A laser head's protective window is a glass disc, 20 across and 2 thick. It lies in a small drawer on an O-ring and has to be held down, yet be easy to free when the glass is dirty.

The drawer offers an M22 × 0.75 thread above the glass, 3.6 deep from its top face. The glass's upper face is 3.2 below that top. Nothing may stand above the drawer, which slides into a slot with 0.1 of clearance.

Air at 6 bar presses on the glass from below, inside a seal of about 16.5 diameter. The beam is 6 mm wide or less here, and the opening in the part above is 15. Expect it to be undone by hand on a bench, by people wearing gloves. 40 a year.

The air lifts the glass with 0.6 × π/4 × 16.5² = 128 N. A full threaded ring spreads that evenly round the rim, where a few clips would load the glass at points.

At 3 thick it ends 0.2 below the drawer's top and uses four turns of the thread. The 16 bore is wider than the 15 opening above, so it never trims the beam. It leaves a 2 mm rim on the glass: 128 N on 113 mm² is 1.1 MPa.

There is no height for a hexagon or a knurl. Two 1.2 holes, 9.3 either side of centre, take a pin spanner instead. They lie between bore and thread with about 0.7 of metal at the bore, enough for a ring that is only nipped up.

It is turned from 6061 bar: bored, threaded and parted off, then drilled in a jig.

The model, in OpenSCAD:

```openscad
// Window ring.

$fn = 96;

WINDOW_RING = [22, 3];  // diameter, thickness
RING_HOLE = 1.2;
RING_HOLES = 9.3;
APERTURE = 15;
eps = 0.01;

module ring() {
    d = WINDOW_RING[0];
    thickness = WINDOW_RING[1];

    difference() {
        cylinder(d = d, h = thickness);
        translate([0, 0, -eps])
            cylinder(d = APERTURE + 1, h = thickness + 2 * eps);
        for (x = [-RING_HOLES, RING_HOLES])
            translate([x, 0, -eps])
                cylinder(d = RING_HOLE, h = thickness + 2 * eps);
    }
}

ring();
```
